Household scissors need a grip for three fingers on the rear blade. Positions are from the pivot centre, x toward the tip, edge toward -y, blade on z = 0 to 2.

- Tang, 2 mm steel: corners (-25,-2), (-79,3.5), (-79,0.2), (-50.5,-3), (-50.7,-18), (-39.5,-10.2), (-14,-8.3); 3.5 mm holes at (-33,-5.5), (-43,-6).
- Finger opening, inside a TPE liner 2 to 4.7 mm wide: through (-55.5,-10.5), (-70,-4), (-111.5,0.5), (-81.5,-20).
- The thumb handle's 3.5 mm wide horn lands at (-74.9,4.6), in a plane through the pivot. That handle's side, shut, follows (-24.5,2), (-52,6), (-80.5,9.5), (-95.5,15.5).
- The other blade lies on z = -2 to 0. Shut, its steel faces this handle along a line from (-8,-7.9) to (-26.5,4.8). It opens 113 degrees, which swings its back, a line 7.6 mm from the pivot, round toward this handle's nose; the nose must clear both.
- Fingers push 150 N toward +y at (-82,-2.5); a palm may push as hard on the loop's outer side.
- At most 13 mm thick, centred on z = 0.
- Yearly need: 500,000, cheaply made.

The liner fills much of the room beside the opening, so the bar that the fingers press is only 5 to 6 mm deep. The tang's long point lies inside it and takes much of the bending. The rest is PP-GF30, moulded round the steel and through its holes; it is cheap and TPE bonds to it.

The handle is 9 mm thick about z = 0, with 2 degrees of draft from a flat parting there. A low pad, 11 mm long, gives the horn a flat landing with room for error along it. The pad carries 150 x 82 / 75, or about 160 N, close to the line of the fingers.

A rib 0.4 to 1.7 mm deep keys the liner. It is deepest at the front corner, where the bar begins, and there it also covers the steel. The outer rim has no steel in it. I estimate 57 MPa there under a 150 N palm, against 80 or more at break, so that is the place to test first.

The part in CadQuery (millimetres):

```python
"""Finger handle."""

from math import sin, tan
import cadquery as cq

BLADE_T = 2
EDGE_SIDE = [(14, -7.15, 2), (15.5, -7.55, 2), (93, -1.35, 1.1)]
FINGER_BLADE = [*EDGE_SIDE, (93, 0.9, 1), (90, 2.5, 10), (83.5, 4.8, 8), (46, 7.2, 1000), (-10, 8.3, 2), (-25, -2, 4)]
FINGER_TANG = [(-79, 3.5, 1.6), (-79, 0.2, 1.6), (-50.5, -3, 7), (-50.7, -18, 1.7), (-39.5, -10.2, 20), (-14, -8.3, 5)]
FINGER_KEYS = [(-33, -5.5), (-43, -6)]
KEY_D = 3.5
HANDLE_T, DRAFT = 9, 2
HANDLE_R, NOSE_R = 2.2, 0.5
FINGER_HANDLE = [(-23, 0.5), (-50, 2.5), (-66.5, 3.5), (-102, 11), (-120, -1.5), (-112, -16.5), (-91.5, -26), (-66, -29), (-54.5, -24.5), (-49, -19), (-39, -13), (-28, -11.5), (-12.5, -10.5)]
STOP_ARM, STOP_ANGLE = 75, 3.5
STOP_T, STOP_R = 4.5, 0.4
PAD = [(6, 0, 1), (-5, 0, 1), (-5, -2.5, 1), (6, -2.5, 1)]
FINGER_LOOP = [((-85.5, -2), (-85.5, 0)), ((-70, -4), (-70.5, -1.5)), ((-64.5, -4.3), (-64.5, -1.6)), ((-57.7, -6), (-55.5, -3.5)), ((-55.5, -10.5), (-52, -10)),
               ((-58, -17), (-56, -20)), ((-67, -20.5), (-66, -24.5)), ((-81.5, -20), (-82, -24.5)), ((-100.5, -14), (-103, -18)),
               ((-110.5, -6.5), (-114.5, -8.5)), ((-111.5, 0.5), (-115, 3)), ((-107, 4), (-107.5, 7)), ((-98.5, 1.5), (-97.5, 3.5))]
FINGER_RIB = [0.4, 0.5, 1.2, 1.7, 1.2, 0.7, 0.9, 0.9, 0.9, 0.9, 0.7, 0.6, 0.4]
SEAT = [(0, 0), (0.12, 2.5), (0.85, 2.9), (1, HANDLE_T / 2)]  # share of the way from the rib's crest to the seam, and height


def rounded(corners):
    """A flat outline from its corners and their radii."""
    points = [cq.Vector(x, y) for x, y, _ in corners]
    outline = cq.Workplane("XY")
    for i, (corner, (_, _, radius)) in enumerate(zip(points, corners)):
        back = (points[i - 1] - corner).normalized()
        ahead = (points[(i + 1) % len(points)] - corner).normalized()
        half = back.getAngle(ahead) / 2
        start = corner + back * (radius / tan(half))
        middle = corner + (back + ahead).normalized() * (radius / sin(half) - radius)
        end = corner + ahead * (radius / tan(half))
        outline = outline.lineTo(start.x, start.y) if i else outline.moveTo(start.x, start.y)
        outline = outline.threePointArc((middle.x, middle.y), (end.x, end.y))
    return outline.close()


def ring(loop, share, z):
    """The flat face inside a closed curve round a loop at height z, that share of the way from the opening to the seam."""
    points = [opening * (1 - share) + seam * share + cq.Vector(0, 0, z) for opening, seam in loop]
    tangent = (points[1] - points[-1]).normalized()
    spline = cq.Edge.makeSpline(points + points[:1], tangents=[tangent, tangent], scale=False)
    return cq.Wire.assembleEdges([spline])


def seat(loop, rib):
    """The rings of the face on which the liner lies."""
    crest = []
    for (opening, seam), depth in zip(loop, rib):
        opening, seam = cq.Vector(*opening), cq.Vector(*seam)
        crest.append((seam + (opening - seam).normalized() * depth, seam))
    return [ring(crest, *point) for point in SEAT]


def blade(outline, keys):
    return rounded(outline).pushPoints(keys).circle(KEY_D / 2).extrude(BLADE_T)


def handle(outline, loop, rib, stop, stop_angle):
    """The solid handle, without the room that the tang takes."""
    side = cq.Workplane("XY").moveTo(*outline[0]).lineTo(*outline[1])
    for point in outline[2:]:
        side = side.tangentArcPoint(point, relative=False)
    body = side.close().extrude(HANDLE_T / 2, taper=DRAFT)
    # the nose is the edge farthest along x
    body = body.faces(">Z").edges("not >X").fillet(HANDLE_R)
    body = body.faces(">Z").edges(">X").fillet(NOSE_R)

    lug = (
        rounded(stop)
        .extrude(STOP_T / 2, taper=DRAFT)
        .faces(">Z")
        .edges()
        .fillet(STOP_R)
        .translate((-STOP_ARM, 0, 0))
        .rotate((0, 0, 0), (0, 0, 1), stop_angle)
    )
    opening = cq.Workplane(obj=cq.Solid.makeLoft(seat(loop, rib), True))
    half = body.union(lug).cut(opening)
    return half.union(half.mirror("XY"))


result = handle(FINGER_HANDLE, FINGER_LOOP, FINGER_RIB, PAD, -STOP_ANGLE).cut(blade(FINGER_BLADE + FINGER_TANG, FINGER_KEYS))
```
